Job: hold a collaborative robot arm at working height above its floor frame, inside a cabinet.

- Below: a 300 × 300 mm plate, its top 210 mm above the floor.
- Above: a 260 × 260 × 20 mm plate that the arm bolts to, its underside 918 mm above the floor. Both plates are centred on the arm's axis and are welded on.
- On one side a bracket 110 mm wide is welded on, with its top 555.5 mm above the floor; it carries an air cylinder that pushes with 125 N.
- The arm can apply 353 N m of tilting moment and 353 N m of twist.
- Lean of this part may move the tool, 1300 mm out, by no more than 0.2 mm.
- The cabinet is wiped down and may get damp inside. We build 400 a year.

Stress is no issue here; stiffness is. A 200 × 200 × 5 mm square tube, 708 mm long, tilts at its top by M × L / (E × I) = 353,000 × 708 / (193,000 × 24.1 million) = 0.00005 rad. That moves the tool 0.07 mm. A 100 × 100 × 3 tube would move it almost 1 mm.

A closed tube also takes the arm's twist well, which an open section would not. The 200 mm size leaves 30 mm of the upper plate and 50 mm of the lower one standing out all round, room for a fillet weld. The flat side gives the 110 mm bracket a plain seat.

Stainless 304 needs no paint after welding. Two square saw cuts make the part; it has no holes.

CAD program (OpenSCAD, mm):

```openscad
// Column. z = 0 is its lower end, on the lower plate, 210 mm above the floor.

$fn = 96;

DECK = 940; // top of the cabinet
BEAM_TOP = 200;
COLUMN = 200;
COLUMN_WALL = 5;
COLUMN_CORNER = 10;
BED_THICK = 10;
ARM_PLATE_THICK = 20;
PANEL = 2;

ARM_PLATE_LEVEL = DECK - PANEL - ARM_PLATE_THICK;
COLUMN_LENGTH = ARM_PLATE_LEVEL - BEAM_TOP - BED_THICK;

module rounded_square(size, corner) {
    offset(r = corner)
        square(size - 2 * corner, center = true);
}

// Along z from 0.
module square_tube(size, wall, corner, length) {
    linear_extrude(length)
        difference() {
            rounded_square(size, corner);
            rounded_square(size - 2 * wall, corner - wall);
        }
}

square_tube(COLUMN, COLUMN_WALL, COLUMN_CORNER, COLUMN_LENGTH);
```
